This plate closes a robot joint's motor and carries the brake and circuit board behind it. Datum: z = 0 is the seat on the housing, rearward positive; angles count from the wire side.

- Housing: bore Ø50.04 in front of the seat; four M2.5 threads on radius 29.5 at 90, 150, 210, 270°.
- Motor winding in that bore, Ø37.6 inside and Ø46.8 outside, ending at z = −2.
- Ball bearing Ø26×5 from z = −4.5; behind it a wave spring, 0.6 fitted, 70 N.
- Brake star, Ø48, spinning from z = 3.4 to 4.6; its Ø22 hub parts start at 2.8.
- Brake pin Ø6 on radius 25.3 at 120°, parallel to the axis, struck sideways, then pushed with about 11 N. Its solenoid seats at z = 11.4, with a Ø6.26 nose reaching 1.5 mm further in behind the pin, and two M2 screws, 5 mm further out and 4.9 to each side.
- Board Ø66 on z = 11.75, with M3 threads on radius 28.5 at 60, 180, 300°.
- Wires need a way 12 mm wide at 0°, outside radius 27.

2,000 a year.

The bearing must run true to the housing's bore, so its seat and the Ø50 spigot are turned together from 6061 bar. The bearing seat is Ø26.01, so the spring can slide the bearing; a lip behind the spring takes the 70 N.

The floor is 2.5 mm thick, or 3.7 mm within the spigot, and the plate Ø66. A rim is left standing round a Ø48.6 room, 0.3 mm clear of the star. Milling gaps into this rim leaves three posts for the board and a pad for the solenoid, all one piece with the floor, so no loose spacers add their tolerances.

The pin runs in a Ø6.3 bore through the pad, which also centres the solenoid's nose. The bore breaks into the star's room by about 2 mm, so the arms reach the pin while the metal behind backs it right where it is struck. So the solenoid takes little of the side load.

A notch in the floor passes the wires.

The model, in OpenSCAD:

```openscad
// Medium rear plate, drawn in its joint's frame: the seat on the housing lies at z = 20.1, rearward is +z, and the wire side is +x.

$fn = 180;
eps = 0.01;

PITCH = 0.4; // M2
CLEAR = 2.9; // M2.5
POSTS = [60, 180, 300];
PLATE_SCREWS = [90, 150, 210, 270];
POST_W = 7; // rear plate: posts, solenoid pad, and the room milled between them
PAD_W = 14;
GAP_W = 12;
PLATE_SPIGOT = 1.2;
WIRE_WAY = 12; // notch in rear plate and board, toward the side port
PRELOAD_H = 0.6;
BRAKE_AT = 120;
STAR_GAP = 0.3;
SOLENOID_FOOT = 1.5;
SOLENOID_HOLES = [[5, -4.9], [5, 4.9]];
PAD_H = 8.9;
PIN_BORE = 6.3;

motor_d = 50;
ball_d = 26;
ball_w = 5;
plate_d = 66;
floor_t = 2.5;
screw_r = 29.5;
post_r = 28.5;
star_r = post_r - 4.5;
room_r = star_r + STAR_GAP;
pin_r = room_r + 1;
way_x = motor_d / 2 + 2;

z_rear_ball = 15.6;
z_seat = 20.1;
z_floor = z_seat + floor_t;
z_pad = z_floor + PAD_H;
z_board = 31.85;

chamfer = 0.3;
radius = (room_r + plate_d / 2) / 2; // of the plate's rim
stands = [[POSTS[0], POST_W], [BRAKE_AT, PAD_W], [POSTS[1], POST_W], [POSTS[2], POST_W], [POSTS[0] + 360, POST_W]];

function polar(r, angle) = r * [cos(angle), sin(angle)];

// The angle that an arc of this length spans on the rim.
function span(length) = length / radius * 180 / PI;

module around(radius, angles, z = 0) {
    for (angle = angles)
        rotate(angle) translate([radius, 0, z]) children();
}

// An arc-shaped slot; start and end are the angles of its round ends' centres.
module slot_arc(r, start, end, width) {
    n = 48;
    w = width / 2;
    polygon([
        for (i = [1 : n - 1]) polar(r + w, start + (end - start) * i / n),
        for (i = [0 : n]) polar(r, end) + polar(w, end + 180 * i / n),
        for (i = [1 : n - 1]) polar(r - w, end + (start - end) * i / n),
        for (i = [0 : n]) polar(r, start) + polar(w, start + 180 + 180 * i / n)
    ]);
}

module plate_section() {
    hub = ball_d / 2 + 2;
    spigot = motor_d / 2;
    z_spigot = z_seat - PLATE_SPIGOT;
    seat = ball_d / 2 + 0.005;
    lip = ball_d / 2 - 2.2;
    z_lip = z_rear_ball + ball_w + PRELOAD_H;
    polygon([
        [hub, z_rear_ball],
        [hub, z_spigot],
        [spigot - chamfer, z_spigot],
        [spigot, z_spigot + chamfer],
        [spigot, z_seat],
        [plate_d / 2, z_seat],
        [plate_d / 2, z_board],
        [room_r, z_board],
        [room_r, z_floor],
        [lip, z_floor],
        [lip, z_lip],
        [seat, z_lip],
        [seat, z_rear_ball + chamfer],
        [seat + chamfer, z_rear_ball]
    ]);
}

difference() {
    rotate_extrude() plate_section();

    // gaps between posts and pad
    translate([0, 0, z_floor])
        linear_extrude(z_board - z_floor + 1)
            for (i = [0 : len(stands) - 2])
                slot_arc(radius,
                         stands[i][0] + span((stands[i][1] + GAP_W) / 2),
                         stands[i + 1][0] - span((stands[i + 1][1] + GAP_W) / 2),
                         GAP_W);

    // top of the solenoid pad
    around(radius, [BRAKE_AT], z_pad)
        translate([-GAP_W, -(PAD_W + GAP_W) / 2, 0])
            cube([2 * GAP_W, PAD_W + GAP_W, 2]);

    // wire notch
    translate([way_x + WIRE_WAY, 0, z_seat - eps])
        linear_extrude(floor_t + 2 * eps)
            offset(r = 3) square([2 * WIRE_WAY - 6, WIRE_WAY - 6], center = true);

    around(screw_r, PLATE_SCREWS, z_seat - 1)
        cylinder(d = CLEAR, h = floor_t + 2);

    around(post_r, POSTS, z_seat - 1)
        cylinder(d = 3, h = z_board - z_seat + 2);

    // open toward the star, it backs the brake pin where that is struck
    around(pin_r, [BRAKE_AT], z_floor)
        cylinder(d = PIN_BORE, h = PAD_H + eps);

    // solenoid screws
    depth = 6 - SOLENOID_FOOT + 2 * PITCH;
    around(pin_r, [BRAKE_AT], z_pad - depth)
        for (at = SOLENOID_HOLES)
            translate(at) cylinder(d = 2, h = depth + eps);
}
```
